Top of the rotating bell in an open, air-cooled propeller motor. It carries a magnet ring round a fixed stator and has the propeller bolted on top.

Measured from the motor's mounting face, on its axis, in mm:

- Magnet ring: 59 outside, 56.6 bore, top edge at 27, bonded on
- Shaft: 6.12 press seat from 24.3 to 29.4, head 7.2 across above it
- Upper bearing's face at 24: inner ring 8.9 outside, outer ring 9.4 inside; only the inner may be touched
- Fixed column up to 24 within r 10; windings up to 23.4 within r 26
- Propeller hub 22 across, seated at 31, two M3 screws 12 apart reaching down to 26
- Thrust 35 N, torque 0.9 N m, 6,300 rpm
- Must let cooling air and rain through
- Needed: 1,600 a year

Ring and shaft must run on one axis at 6,300 rpm, so the cap is turned from 6061 bar with the ring's spigot and the shaft's bore cut in one chucking. Drilling and tapping follow on the mill, then anodising.

The spigot is 56.56 mm, which leaves 0.04 mm on diameter for adhesive, and a thin flange rests on the ring's top edge. The bore is 6.10 mm for the shaft's press fit, under a 7.5 mm recess, 1.6 deep, whose floor pulls on the shaft's head.

A small boss, 8.5 mm across and 0.5 high, touches only the bearing's inner ring and holds the web at 24.5 mm, 1.1 above the windings. The top slopes from a 24 mm propeller seat down to the rim, so metal is thick where the screws pull: 6.5 mm at the two M3 threads.

Six 11 mm vents pass air and water over the windings and leave spokes 8.5 mm wide.

The part in CadQuery (millimetres):

```python
"""Motor cap. With shaft and magnet ring it makes the bell, which is balanced to G6.3 with dabs of epoxy"""

import cadquery as cq

MOTOR_D, MOTOR_H = 59, 31
COLUMN_H = 24
RING_BORE = 56.6
RING_TO = 27
CAP_FROM, CAP_RIM, CAP_SEAT_D, CAP_BOSS_D, CAP_VENT_R, CAP_VENT_D, CAP_VENTS = 24.5, 28, 24, 8.5, 19.5, 11, 6
SHAFT_HEAD_H = 1.6
CAP_BORE = 6.1
HEAD_ROOM_D = 7.5
GLUE_GAP, LEAD_IN = 0.04, 0.3
PROP_SCREWS = 12

spigot, bore, head = RING_BORE / 2 - GLUE_GAP / 2, CAP_BORE / 2, HEAD_ROOM_D / 2

vents = cq.Workplane("XY").polarArray(CAP_VENT_R, 0, 360, CAP_VENTS).circle(CAP_VENT_D / 2).extrude(MOTOR_H)
prop_holes = cq.Workplane("XY").polarArray(PROP_SCREWS / 2, 90, 360, 2).circle(3 / 2).extrude(MOTOR_H)

cap = (
    cq.Workplane("XZ")
    .polyline([
        (bore, COLUMN_H),
        (CAP_BOSS_D / 2, COLUMN_H),
        (CAP_BOSS_D / 2, CAP_FROM),
        (spigot - LEAD_IN, CAP_FROM),
        (spigot, CAP_FROM + LEAD_IN),
        (spigot, RING_TO),
        (MOTOR_D / 2, RING_TO),
        (MOTOR_D / 2, CAP_RIM),
        (CAP_SEAT_D / 2, MOTOR_H),
        (head, MOTOR_H),
        (head, MOTOR_H - SHAFT_HEAD_H),
        (bore, MOTOR_H - SHAFT_HEAD_H),
    ])
    .close()
    .revolve(360, (0, 0, 0), (0, 1, 0))
    .cut(vents)
    .cut(prop_holes)
)

result = cap
```
